- Closes the valve housing in a climbing toy's foot, houses the valve's spring and steadies the leg above. Heights are from the glass, on the foot's axis.
- Hub: ten-sided, with a wide side toward each of the foot's five toes and a narrow one between, 14.5 mm over its corners, top at z 16.2. Bore 10.6 mm there, tapering inward at 0.7 degrees, with a shallow groove at z 13.
- A valve seat in the bore, top at z 10.6, must be held down.
- Valve: disc 7.4 mm across, resting at z 9.6 and to be stopped after 1 mm of lift. Its stem, 4.9 mm across and tapering 0.7 degrees a side, passes through and must not touch.
- Spring: 6.4 mm outside, 12.6 long when free, 0.2 N/mm; it must press the disc with 1.2 N.
- Leg: a collar with its underside at z 20.1 and a bore of 8.7 mm. Above, it narrows in a 12-degree cone to 7.2 mm at z 28.8. That cone brings 4.5 N sideways.
- When the valve lifts, outside air must flow in to it, so that the suction cup below lets go.
- 240,000 a year.

The spring sets the inner shoulder: this stands 6.8 mm above the disc, at z 16.4, which compresses the spring by 5.8 mm; at 0.2 N/mm that is 1.16 N, in round figures the 1.2 N asked for. The pocket is 6.7 mm across, narrower than the disc, and its lower rim at z 10.6 is the valve's stop. The same end face holds the seat down.

The plug is 0.08 mm over the hub's bore and has a bead 0.09 mm high, low enough to strip from the mould. Above the hub a ten-sided skirt, 0.25 mm smaller in radius, continues its shape and ends 0.2 mm under the collar.

The tube rises to z 28.8 and ends in a 12-degree cone, 7 mm across at the tip, with 0.1 mm of play on the radius. The bore follows the stem's taper at 0.35 mm or more all round, so only the cone touches; the wall there is still 0.9 mm. A notch 1.3 mm wide leads outside air from a groove under the collar down to the valve. It is injection moulded in ABS, parted at the skirt's lower edge.

The part in build123d (millimetres):

```python
"""Foot sleeve. Caps the foot's hub, holds the seat down and houses the spring; its tube ends in the upper cone and stands clear of the stem."""

import math
from build123d import *

def polar(length, angle, start=(0, 0)):
    return start[0] + length * math.cos(math.radians(angle)), start[1] + length * math.sin(math.radians(angle))


def heading(a, b):
    return math.degrees(math.atan2(b[1] - a[1], b[0] - a[0]))


DRAFT, FINE = 0.7, 0.55  # degrees; FINE on the air notch
WIDE_GRIP = 0.08
BEAD = 0.09  # the ring that locks a wide seat; low enough to strip from the mould
LEAD_IN = 0.3
COLLAR_Z = 20.1
STEM_TOP = 30.3
STEM_KEY = 1.2
TOES = 5
HUB_TOP = 16.2
HUB_R = 7.5
HUB_BORE = 10.6
CONE = 12
LIFT = 1
SEAT_Z = 7.25
SEAL_H = 0.9
VALVE_Z = SEAT_Z + SEAL_H
VALVE_T = 1.45
STEM_D = 4.9
STEM_PLAY = 0.35
VALVE_TOP = VALVE_Z + VALVE_T
GUIDE_D, GUIDE_TIP_D, GUIDE_CONE_L, GUIDE_END, SLEEVE_BEAD_Z = 8, 7, 2, STEM_TOP - STEM_KEY - 0.3, 13
VALVE_SPRING_D = 6.4
VALVE_SPRING_L = 6.8
LEAN = math.tan(math.radians(DRAFT))


def bead(r, z):
    """The ring round a seat of radius r about z, or its groove."""
    corners = [(u, 0, z + v) for u, v in both([(r - 0.3, 0.6), (r - 0.05, 0.6), (r + BEAD, 0.15)])]
    return Solid.revolve(Face(Wire.make_polygon(corners)), 360, Axis.Z)


def grown(points, by):
    """A polygon with every side moved outward."""
    way = math.copysign(1, sum(a[0] * b[1] - b[0] * a[1] for a, b in zip(points, points[1:] + points[:1])))
    out = []
    for a, b, c in zip(points[-1:] + points[:-1], points, points[1:] + points[:1]):
        p, q = polar(1, heading(a, b) - 90 * way), polar(1, heading(b, c) - 90 * way)
        reach = by / (1 + p[0] * q[0] + p[1] * q[1])
        out.append((b[0] + reach * (p[0] + q[0]), b[1] + reach * (p[1] + q[1])))
    return out


def outline(points, plane, corner=0):
    wire = Wire.make_polygon([(*p, 0) for p in points])
    return plane * (Face(wire).fillet_2d(corner, wire.vertices()).outer_wire() if corner else wire)


def slab(points, plane, start, end, draft=0, corner=0):
    """A polygon drawn at start along the plane's normal and pulled to end; it narrows by the draft on its way."""
    if not draft:
        return Solid.extrude(Face(outline(points, plane.offset(start), corner)), plane.z_dir * (end - start))
    near, far = ([plane.from_local_coords((*p, z)) for p in grown(points, -abs(z - start) * math.tan(math.radians(draft)))] for z in (start, end))
    sides = [[near[k - 1], near[k], far[k], far[k - 1]] for k in range(len(points))]
    return Solid(Shell([Face(Wire.make_polygon(corners)) for corners in (near, far, *sides)]))


def oblong(u0, u1, v0, v1):
    return [(u0, v0), (u1, v0), (u1, v1), (u0, v1)]


def both(half):
    """An outline from its half on one side of the first axis."""
    return half + [(u, -v) for u, v in half[::-1] if v]


def tower_section(z, r, narrow):
    """Ten sides: a wide one toward each toe, and a narrow one between."""
    return outline([polar(r, 90 + (k + 0.5) * 360 / TOES + way * narrow) for k in range(TOES) for way in (-1, 1)], Plane.XY.offset(z))


def guide_cone(z):
    """The radius of the upper cone, on the sleeve's tube."""
    return GUIDE_TIP_D / 2 + (GUIDE_END - z) * math.tan(math.radians(CONE))


def hub_seat(z):
    """The radius of the plug that is pressed into the foot's hub."""
    return (HUB_BORE + WIDE_GRIP) / 2 - (HUB_TOP - z) * LEAN


def air_way():
    """A notch from the valve's chamber to the groove on top of the sleeve."""
    low = VALVE_TOP + LIFT
    notch = lambda inner, top: slab(oblong(-0.65, 0.65, -HUB_BORE / 2 - 0.2, -inner), Plane.XY, low, top, FINE)
    return notch(GUIDE_D / 2 + 0.3, HUB_TOP + 1.2) + notch(VALVE_SPRING_D / 2 - 0.5, low + 0.8)


low, top, shoulder, cone = VALVE_TOP + LIFT, COLLAR_Z - 0.2, VALVE_TOP + VALVE_SPRING_L, GUIDE_END - GUIDE_CONE_L
pocket, bore = VALVE_SPRING_D / 2 + 0.15, lambda z: (STEM_D / 2 + STEM_PLAY - (z - VALVE_TOP) * LEAN, z)
with BuildPart() as sleeve:
    add(Solid.make_loft([tower_section(HUB_TOP, HUB_R - 0.5, 12), tower_section(top, HUB_R - 0.56, 12)], ruled=True))
    with BuildSketch(Plane.XZ):
        Polygon((0, HUB_TOP + 1.1), (5.2, HUB_TOP + 1.1), (5.3, top), (0, top), align=None)
    revolve(axis=Axis.Z, mode=Mode.SUBTRACT)
    with BuildSketch(Plane.XZ):
        Polygon((0, low), (hub_seat(low) - LEAD_IN, low), (hub_seat(low + 0.5), low + 0.5), (hub_seat(HUB_TOP), HUB_TOP), (GUIDE_D / 2 + 0.04, HUB_TOP), (guide_cone(cone), cone),
                (guide_cone(GUIDE_END), GUIDE_END), (0, GUIDE_END), align=None)
    revolve(axis=Axis.Z)
    add(bead(hub_seat(SLEEVE_BEAD_Z), SLEEVE_BEAD_Z))
    with BuildSketch(Plane.XZ):
        Polygon((0, low), (pocket, low), (pocket - (shoulder - low) * LEAN, shoulder), bore(shoulder), bore(GUIDE_END), (0, GUIDE_END), align=None)
    revolve(axis=Axis.Z, mode=Mode.SUBTRACT)
    add(air_way(), mode=Mode.SUBTRACT)

result = sleeve.part
```
